A dividing head's worm must drop at least 3 mm to leave its wheel, then return to the same mesh; this part, made 1,500 a year, carries the worm's 13.97 mm journal in oil and makes that move by hand. It sits in a 34 mm bore through the body's 16 mm wall, centred level with the working worm axis and, seen from outside, 5 mm to its left, with two M5 hexagon screws 27.5 mm from the bore's centre, at 85 and 225 degrees anticlockwise from the line toward the worm's axis. From the body's side face, the worm's centre lies 46 mm inside, loaded with 1,000 N along its axis and 364 N across, and its thrust washer bears at 25 mm inside; outside, on the worm's axis, a 100 mm dividing plate, 6.5 mm thick with a 20 mm bore and three M4 screws on a 32 mm circle, seats at 20 mm, and 7.5 mm of turning rings and spring washer follow it.

Since the body's bore lies 5 mm beside the worm's axis, turning an eccentric hub in it can lower the worm: 40 degrees give 5 x sin 40 = 3.2 mm. I turn the hub from cast iron, which runs well against an oiled steel journal, then mill and drill it.

The 33.97 mm sleeve turns in the body. Its 14 mm bore is 62 mm long, because the worm overhangs its end by 21 mm. The sleeve's thinnest wall is 5 mm.

Two curved slots in the 66 mm flange take the hexagon screws. They allow 40 degrees of swing and 3 for setting the mesh. A hole into the end of one slot takes an M5 stop screw, which meets the hexagon screw on the way back and restores the mesh.

A 40 mm neck holds the plate 12 mm off the flange, so a spanner reaches the screws. The 19.97 mm spigot centres the plate, and a groove takes the circlip that keeps the rings on. A 6 mm hole takes an oiler.

The part in build123d (millimetres):

```python
"""Worm hub. About the worm's axis; sleeve and flange lie off centre, toward -X.

z = 0 is the worm's centre and the body's side face is at z = 46; +Z points outward and +Y up.
"""

from build123d import *

PITCH = {4: 0.7, 5: 0.8, 6: 1, 8: 1.25, 10: 1.5, 20: 1.5, 25: 1.5, 30: 1.5}
CLEAR = {4: 4.5, 5: 5.5, 6: 6.6, 10: 11}
PLAY = 0.03
EDGE = 0.5
WIDTH = 91
SIDE = WIDTH / 2 + 0.5  # the body's side face; 0.5 proud of the head's 91 mm wide base, which the flange overlaps
OILER_D = 6
SHAFT_D = 14
ECCENTRIC = 5
SWING = 40
SLEEVE_D = 34
HUB_START = 21
HUB_FLANGE = 66
HUB_T = 8
HUB_SCREWS = 27.5
HUB_SCREW_ANGLES = (85, 225)
HUB_TAKE_UP = 3
STOP_WALL, STOP_NOTCH = 12, 16  # a screw in the end of one slot stops the hub at the mesh that was set
NECK_D, SPIGOT_D, HUB_END, HUB_OILER = 40, 20, 83, (35, 60)
PLATE_T = 6.5
PLATE_AT = 66
PLATE_SCREWS = (16, 3, -25)
PLATE_TAP = 8
SECTOR_AT = PLATE_AT + PLATE_T
RING_T = 3.3
SECTOR_WASHER = (20.3, 28, 0.3, 0.9)  # 1.8 high when free
CLIP_T, CLIP_GROOVE = 1.2, (19, 1.3)  # DIN 471
CLIP_AT = SECTOR_AT + 2 * RING_T + SECTOR_WASHER[3]
DOWN = (Align.CENTER, Align.CENTER, Align.MAX)
NEAR = Rot(90, 0, 0)
FORE = Rot(0, 90, 0)


def section(*corners):
    """Half section about Z; a corner is (diameter, z) or (diameter, z, chamfer)."""
    with BuildSketch(Plane.XZ) as sketch:
        Polygon(*[(d / 2, z) for d, z, *_ in corners], align=None)
        for d, z, *size in corners:
            if any(size):
                chamfer(sketch.vertices().sort_by_distance((d / 2, z))[0], *size)
    return sketch.sketch


def shaft(start, *steps, edge=EDGE):
    """Half section of a stepped shaft; a step is (diameter, end). Its outer edges are chamfered."""
    sizes, corners = [0, *(d for d, _ in steps), 0], [(0, start)]
    for before, (d, end), after in zip(sizes, steps, sizes[2:]):
        corners += [(d, start, edge * (d - before > 3 * edge)), (d, end, edge * (d - after > 3 * edge))]
        start = end
    return section(*corners, (0, start))


def ring(bore, outside, start, end, edge=EDGE):
    return section((bore, start, edge), (outside, start, edge), (outside, end, edge), (bore, end, edge))


def drill(d, depth):
    Cylinder(d / 2, depth, align=DOWN, mode=Mode.SUBTRACT)


def tap(d, depth):
    drill(d, depth)
    drill(d - PITCH[d], depth + 2 * PITCH[d])


ON_STOP = Pos(-ECCENTRIC, 0, SIDE + HUB_T / 2) * Rot(0, 0, HUB_SCREW_ANGLES[1]) * Pos(HUB_SCREWS, 0, 0) * NEAR  # in the hub, from a hub screw's axis

with BuildPart() as hub:
    face, groove = SIDE + HUB_T, CLIP_AT + CLIP_T - CLIP_GROOVE[1]
    revolve(shaft(face - 1, (NECK_D, PLATE_AT), (SPIGOT_D - PLAY, HUB_END)), Axis.Z)
    revolve(ring(CLIP_GROOVE[0], NECK_D, groove, CLIP_AT + CLIP_T, edge=0), Axis.Z, mode=Mode.SUBTRACT)
    revolve(Pos(-ECCENTRIC, 0) * shaft(HUB_START, (SLEEVE_D - PLAY, SIDE), (HUB_FLANGE, face)), Axis((-ECCENTRIC, 0, 0), (0, 0, 1)))
    with BuildSketch(Plane.XY.offset(SIDE)):
        for a in HUB_SCREW_ANGLES:
            with BuildLine(mode=Mode.PRIVATE) as way:
                CenterArc((-ECCENTRIC, 0), HUB_SCREWS, a - HUB_TAKE_UP, SWING + HUB_TAKE_UP)
            SlotArc(way.edge(), CLEAR[5])
    extrude(amount=HUB_T, dir=(0, 0, 1), mode=Mode.SUBTRACT)
    with Locations(ON_STOP * Pos(0, 0, STOP_WALL + STOP_NOTCH / 2)):
        Cylinder(STOP_NOTCH / 2, HUB_T, rotation=(90, 0, 0), mode=Mode.SUBTRACT)
        drill(5, STOP_WALL + STOP_NOTCH / 2)
    with Locations((0, 0, HUB_END)):
        drill(SHAFT_D, HUB_END)
    with Locations((0, 0, PLATE_AT)), PolarLocations(*PLATE_SCREWS):
        tap(4, PLATE_TAP)
    with Locations(Rot(0, 0, HUB_OILER[0]) * Pos(NECK_D / 2, 0, HUB_OILER[1]) * FORE):
        drill(OILER_D, NECK_D / 2)

result = hub.part
```
